We need 2,000 rear panels a year for an outdoor condenser compartment in rain and dust: each lets out 3,400 m³/h, keeps a 12 mm finger off the fins, and should be light, as the unit is near its mass limit. Seen from outside and measured from the middle of the panel's lower edge, the finned face is 617 wide, centred 14 to the right, from 25 to 787 up; the shell is 796 wide, with M4 standoffs that hold the panel 2 mm off it at 386 either side, 74, 432 and 790 up, and at 0 and 302 either side, 11 and 961 up. Two capped service ports, 16 across, stand out at 340 left, 197 up and 363 left, 137 up, under a 92 x 142 cover with M4 screws 350 left, 104 and 230 up, and neighbouring panels begin 1 below and 974 up.

Air must leave freely while fingers stay out. The panel is turret punched and folded from 1.2 galvanised steel, then powder coated. Its 477 slots lie on one regular pitch, so one punch makes them all; a laser would have to follow 477 x 0.14 = 67 m of edge.

Slots are 60 x 10, too narrow for a 12 finger. At a pitch of 66 x 14 they are 65 % open, and the air leaves at 0.944 / 0.286 = 3.3 m/s. Nine columns and 53 rows take up 588 x 738, within the finned face.

The sheet is 800 x 973, with 15 returns round the shell's sides for stiffness. At 1.5 thick it would weigh 0.52 m² x 0.3 mm x 7.85 = 1.2 kg more.

Twelve 4.5 holes take the M4 screws. Two 22 holes leave about 3 round the port caps, and two 5.4 holes take clinch nuts for the port cover, which then comes off alone.

The part in FreeCAD (millimetres):

```python
"""Outlet panel, seen from outside: x to the right, y inward from the outer face, z up. Its lower edge lies at z = 575."""

import FreeCAD as App
import Part
from FreeCAD import Vector

T_REAR = 1.2
CLEAR = {3: 3.4, 4: 4.5, 5: 5.5, 6: 6.6, 8: 9, 10: 11}
CLINCH_HOLE = {3: 4.2, 4: 5.4, 5: 6.4}
WIDTH = 800
WRAP, SEAM = 15, 1  # the panels' return round the shell; the gap between two panels
X_SCREW = 386
CROSS_SCREWS = (-302, 0, 302)
SIDE_SCREWS = [z + k * 358 for z in (97, 649, 1365) for k in (0, 1)]
ROW_IN, PARTITION_ROW_IN = 11, 13  # from a row of screws to the panel's edge
Z_LOW_ROW = ROW_IN
Z_OUTLET, Z_REAR_COVER = 575, 1549  # lower edges of the rear panels
RAIL_ROWS = (Z_OUTLET - ROW_IN, Z_OUTLET + ROW_IN)
PARTITION_ROWS = (Z_REAR_COVER - PARTITION_ROW_IN, Z_REAR_COVER + PARTITION_ROW_IN)
REAR_COVER_ROWS = (PARTITION_ROWS[1], 1874)
SLOT = (60, 10)
SLOT_PITCH = (66, 14)
OUTLET_SLOTS = (9, 53)
TUBE_PITCH = 25.4
PACK_TUBES = 10
PACK_H = PACK_TUBES * TUBE_PITCH
COND_PACKS = 3
X_COIL_SCREW = 363
COND_H = COND_PACKS * PACK_H
Z_COND = 600
X_HEADER = 340
HIGH_PORT_LEVEL = 590
LOW_PORT_LEVEL = 650
PORT_WINDOW = 22
PORT_COVER, PORT_COVER_LIP, X_PORT_COVER = (60, 110, 28), 16, 350
Z_PORT_COVER = Z_COND + COND_H - (HIGH_PORT_LEVEL + LOW_PORT_LEVEL) / 2
PORT_COVER_SCREWS = [(0, side * (PORT_COVER[1] + PORT_COVER_LIP) / 2) for side in (-1, 1)]


def rounded_block(x, y, low, height, radius):
    """A block from -x to x, with its two upright edges at y rounded."""
    block = Part.makeBox(2 * x, WRAP, height, Vector(-x, y, low))
    corners = [e for e in block.Edges
               if abs(abs(e.CenterOfMass.x) - x) < 1e-4 and abs(e.CenterOfMass.y - y) < 1e-4]
    return block.makeFillet(radius, corners)


def circles(d, centres, t):
    """Round cutters through the sheet, at points in x and z."""
    return [Part.makeCylinder(d / 2, t + 2, Vector(x, -1, z), Vector(0, 1, 0)) for x, z in centres]


def perforated(level, hole, pitch, count, t):
    """Cutters for a punched field, one for each opening, spaced by the pitch."""
    w, h = hole
    return [Part.makeBox(w, t + 2, h, Vector(pitch[0] * (i - (count[0] - 1) / 2) - w / 2,
                                             -1,
                                             level + pitch[1] * (k - (count[1] - 1) / 2) - h / 2))
            for i in range(count[0]) for k in range(count[1])]


def rows(*levels):
    return [(x, z) for z in levels for x in CROSS_SCREWS]


def pairs(x, levels):
    return [(side * x, z) for side in (-1, 1) for z in levels]


REAR_LEVELS = [*SIDE_SCREWS, *REAR_COVER_ROWS]
REAR_SCREWS = pairs(X_SCREW, REAR_LEVELS) + rows(Z_LOW_ROW, *RAIL_ROWS, PARTITION_ROWS[0], *REAR_COVER_ROWS)
PORTS = [(X_HEADER, HIGH_PORT_LEVEL), (X_COIL_SCREW, LOW_PORT_LEVEL)]


def panel_blank(low, high, screws, t):
    """A panel that wraps round the shell."""
    height = high - SEAM - low
    outside = rounded_block(WIDTH / 2, 0, low, height, 2 * t)
    inside = rounded_block(WIDTH / 2 - t, t, low, height, t)
    holes = circles(CLEAR[4], [(x, z) for x, z in screws if low < z < high], t)
    return outside.cut(inside).cut(Part.makeCompound(holes))


ports = [(-x, Z_COND + COND_H - level) for x, level in PORTS]
panel = panel_blank(Z_OUTLET, Z_REAR_COVER, REAR_SCREWS, T_REAR)
openings = circles(PORT_WINDOW, ports, T_REAR)
openings += circles(CLINCH_HOLE[4], [(-X_PORT_COVER, Z_PORT_COVER + z) for _, z in PORT_COVER_SCREWS], T_REAR)
openings += perforated(Z_COND + COND_H / 2, SLOT, SLOT_PITCH, OUTLET_SLOTS, T_REAR)

result = panel.cut(Part.makeCompound(openings))
Part.show(result)
```
